- Purpose: shut the end of a vacuum pump's oil separator tank, through which the exhaust filters are changed, and carry the exhaust hose.
- Datum: centre of the tank's opening, on the cover's joint face.
- Opening: 153 wide, 75 high, with round ends.
- Tank face: 180 wide, up to 54 above the centre. Its lower corners are cut off from (±90, −28) to (±64, −54).
- M6 threads, 12 deep, at (±81, 43), (0, ±46), (±67, −39). Gasket 1 thick.
- Another flange begins 57 below the centre.
- Hose: G1¼ male, straight out from the centre.
- Pressure 0.4 bar; warm air with traces of oil. Removed once a year.
- 3,000 needed a year.

The gas fills the cover's hollow, which is wider than the opening: 13,300 mm² at the joint face. At 0.4 bar it pushes with 0.04 × 13,300 = 530 N, under 90 N a screw. Stiffness at the gasket and length of thread therefore shape the cover more than strength does.

It is gravity die cast in A356, joint face down, and hollowed from that side to a 5 mm wall. A land 9 wide runs round the rim for the gasket and widens round each screw.

A 5 mm wall cannot hold a G1¼ thread. A Ø54 boss stands 4 proud outside and reaches 7 inside, which makes 16 of thread with 6 of wall round it. It stops 3 short of the joint face.

The outline follows the tank's face and ends 54 below the centre, 3 clear of the neighbouring flange. Screw seats are milled at 13.5, level with one another.

The model, in CadQuery:

```python
"""Exhaust cover."""

from math import acos, atan2, cos, degrees, dist, hypot, radians, sin, sqrt, tan
import cadquery as cq

DRAFT, CAST_R = 1, 3
DIE_STOCK = 1.5
CLEAR = {4: 4.5, 5: 5.5, 6: 6.6, 8: 9}
PORT_THREAD = (41.91, 2.309)  # ISO 228 G1 1/4
TANK_WALL = 5
COVER_T, COVER_RIM, COVER_R, COVER_SEAT, COVER_SEAT_D = 15, 7, 12, 13.5, 16
COVER_LAND, OUTLET_BOSS_D, OUTLET_L, OUTLET_PROUD = 9, 54, 16, 4
COVER_OUTLINE = [(-90, -28), (-64, -54), (64, -54), (90, -28), (90, 54), (-90, 54)]  # about the outlet
COVER_SCREWS = [(-81, 43), (0, 46), (81, 43), (67, -39), (0, -46), (-67, -39)]


def boss(z, way, d, length, draft):
    """A round boss along Z; d holds at the top."""
    foot = d / 2 + length * tan(radians(draft))
    return cq.Workplane(obj=cq.Solid.makeCone(foot, d / 2, length, cq.Vector(0, 0, z), cq.Vector(0, 0, way)))


def rounded(corners, r):
    """The corner arcs (x, y, radius) of a counterclockwise polygon."""
    arcs = []
    for k, (x, y) in enumerate(corners):
        before, after = corners[k - 1], corners[(k + 1) % len(corners)]
        a, b = dist(before, (x, y)), dist((x, y), after)
        ux, uy = (x - before[0]) / a, (y - before[1]) / a
        vx, vy = (after[0] - x) / b, (after[1] - y) / b
        s = r / (ux * vy - uy * vx)
        arcs.append((x + s * (vx - ux), y + s * (vy - uy), r))
    return arcs


def raise_up(arcs, z, height, taper):
    """Raises a counterclockwise outline of tangent arcs, and drafts the sides.

    Arcs are (x, y, radius), with a negative radius where the outline is hollow;
    straight sides join them.
    """
    inset = height * tan(radians(taper))
    normals = []  # the outline's outward direction at the end of each arc
    for (x0, y0, r0), (x1, y1, r1) in zip(arcs, arcs[1:] + arcs[:1]):
        dx, dy = x1 - x0, y1 - y0
        normals.append(atan2(dy, dx) - acos(round((r0 - r1) / hypot(dx, dy), 12)))

    sides = []
    for k, (x, y, r) in enumerate(arcs):
        first, last = degrees(normals[k - 1]), degrees(normals[k])
        if r < 0:
            first, last = last + 180, first + 180
        cone = cq.Solid.makeCone(
            abs(r), abs(r - inset), height, cq.Vector(x, y, z), cq.Vector(0, 0, 1), (last - first) % 360
        ).rotate(cq.Vector(x, y, 0), cq.Vector(x, y, 1), first)
        sides += [f for f in cone.Faces() if f.geomType() == "CONE"]

        x1, y1, r1 = arcs[(k + 1) % len(arcs)]
        nx, ny = cos(normals[k]), sin(normals[k])
        if dist((x + r * nx, y + r * ny), (x1 + r1 * nx, y1 + r1 * ny)) > 1e-5:
            corners = [
                cq.Vector(px + (pr - s) * nx, py + (pr - s) * ny, pz)
                for px, py, pr, s, pz in (
                    (x, y, r, 0, z),
                    (x1, y1, r1, 0, z),
                    (x1, y1, r1, inset, z + height),
                    (x, y, r, inset, z + height),
                )
            ]
            sides.append(cq.Face.makeFromWires(cq.Wire.makePolygon(corners, close=True)))

    ends = []
    for level in (z, z + height):
        rim = [e for f in sides for e in f.Edges() if abs(e.Center().z - level) < 1e-5]
        ends.append(cq.Face.makeFromWires(cq.Wire.assembleEdges(rim)))
    return cq.Workplane(obj=cq.Solid.makeSolid(cq.Shell.makeShell(sides + ends)))


def exhaust_cover_hollow():
    ceiling = COVER_T - TANK_WALL
    pillar_r = COVER_SEAT_D / 2 + 2
    inner = [(x, y) for x, y, r in rounded(COVER_OUTLINE, COVER_LAND + CAST_R)]

    def blend(screw, side, way):
        """The round between a screw's pillar and a side of the hollow."""
        (ax, ay), (bx, by) = inner[side], inner[(side + 1) % len(inner)]
        length = dist((ax, ay), (bx, by))
        ux, uy = (bx - ax) / length, (by - ay) / length
        sx, sy = screw[0] - ax, screw[1] - ay
        off = ux * sy - uy * sx
        t = sx * ux + sy * uy + way * sqrt((pillar_r + CAST_R) ** 2 - off**2)
        return (ax + t * ux, ay + t * uy, CAST_R)

    def pillar(k, before, after):
        screw = COVER_SCREWS[k]
        return [blend(screw, before, -1), (*screw, -pillar_r), blend(screw, after, 1)]

    outline = [
        *pillar(4, 1, 1),
        *pillar(3, 1, 2),
        (*inner[3], CAST_R),
        *pillar(2, 3, 4),
        *pillar(1, 4, 4),
        *pillar(0, 4, 5),
        (*inner[0], CAST_R),
        *pillar(5, 0, 1),
    ]
    return (
        raise_up(outline, -DIE_STOCK, ceiling + DIE_STOCK, 3 * DRAFT)
        .cut(boss(ceiling, -1, OUTLET_BOSS_D, OUTLET_L - OUTLET_PROUD - TANK_WALL, 3 * DRAFT))
        .edges()
        .filter(lambda e: abs(e.Center().z - ceiling) < 0.001)
        .fillet(CAST_R)
    )


def exhaust_cover_casting():
    """Stands about the outlet, and is parted on the stock of its joint face."""
    crown = [(0.985 * y, 0.97 * z) for y, z in COVER_OUTLINE]
    return (
        raise_up(rounded(COVER_OUTLINE, COVER_R), -DIE_STOCK, COVER_RIM + DIE_STOCK, 2 * DRAFT)
        .union(raise_up(rounded(crown, COVER_R - 1), COVER_RIM, COVER_T - COVER_RIM, 3 * DRAFT))
        .union(boss(COVER_T, 1, OUTLET_BOSS_D, OUTLET_PROUD + DIE_STOCK, 3 * DRAFT))
        .edges()
        .filter(lambda e: abs(e.Center().z - COVER_T) < 0.001)
        .fillet(2)
        .cut(exhaust_cover_hollow())
    )


top = COVER_T + OUTLET_PROUD
port_r = PORT_THREAD[0] / 2
port = (
    cq.Workplane("XZ")
    .polyline([(0, 0), (port_r, 0), (port_r, top - 0.5), (port_r + 0.5, top), (0, top)])
    .close()
    .revolve(360, (0, 0, 0), (0, 1, 0))
)
screw_holes = cq.Workplane("XY").pushPoints(COVER_SCREWS).circle(CLEAR[6] / 2).extrude(COVER_T)
screw_seats = (
    cq.Workplane("XY", origin=(0, 0, COVER_SEAT))
    .pushPoints(COVER_SCREWS)
    .circle(COVER_SEAT_D / 2)
    .extrude(COVER_T)
)

result = (
    exhaust_cover_casting()
    .intersect(cq.Workplane("XY").rect(200, 130).extrude(top))
    .cut(port)
    .cut(screw_holes)
    .cut(screw_seats)
)
```
